- Keeps a plug-in wing panel from sliding off a drone's body. One for each wing, 400 a year.
- Datum: the axis of an M4 locking screw, which comes from below through a 4 mm floor. It is 10 mm long under its head.
- Body side: a guide channel 14.6 mm wide and 5.4 mm high, open toward the wing. It extends 8 mm inboard of the screw axis.
- Wing side: a 3 mm plywood root rib, its outboard face 22 mm outboard of the axis. The rib leans 2.5° with the wing, its top outboard. The part passes through a slot in it, 14.2 mm wide and 5.3 mm high, is glued there and stays with the wing.
- Pull: at most 281 N outward, if the 48 g of a tilted landing acted wholly along the 0.6 kg panel.
- The wing is fitted in the field, partly by feel, hundreds of times.

The screw must find a thread that survives repeated use, so the tab is metal: 6061 aluminium plate, 5 mm thick. That gives the M4 thread seven turns, and the 10 mm screw passes the floor and the whole tab.

The pull reaches plywood, which needs area. The tab therefore ends in a T outboard of the rib. Its head is 26 mm wide against a 14 mm shank in a 14.2 mm slot, so two shoulders bear on the wood over 5.9 × 5 mm each: 281 N over 59 mm² is under 5 MPa. Because the rib leans, the gap between it and the shoulders grows from 0.1 mm at the top to 0.3 mm at the bottom. The glue must fill it, or the shoulders bear on one edge only. Across the screw hole 50 mm² of metal remains, at under 6 MPa.

The inboard end tapers from 14 to 10 mm, so that it finds its channel by feel. In the channel it has 0.3 mm of play on each side. A laser cuts the outline and the hole, which is then tapped; tumbling takes off the sharp edges.

The model, in CadQuery:

```python
"""Lock tab."""

import math

import cadquery as cq

ROOT_X = 220
ANHEDRAL = 2.5
PLY = 2
FRAME_T = 3
FIT = 0.1
LOCK_X = 203
LOCK_W = 14
LOCK_T = 5
RIBS = ((3.5, FRAME_T), (121.5, FRAME_T), (366, PLY), (478, PLY), (625, PLY))  # x, thickness


def plate(sketch, thickness):
    """A flat piece, its middle plane at z = 0, so that it serves on either side."""
    return sketch.extrude(thickness / 2, both=True)


neck = ROOT_X + (RIBS[0][0] + FRAME_T / 2) * math.cos(math.radians(ANHEDRAL)) + FIT - LOCK_X
half = [(-7, LOCK_W / 2 - 2), (-4, LOCK_W / 2), (neck, LOCK_W / 2), (neck, LOCK_W / 2 + 6), (neck + 6, LOCK_W / 2 + 6)]
tab = (
    cq.Workplane("XY")
    .polyline([(x, -y) for x, y in half] + half[::-1])
    .close()
    .moveTo(0, 0)
    .circle(2)  # M4
)

result = plate(tab, LOCK_T)
```
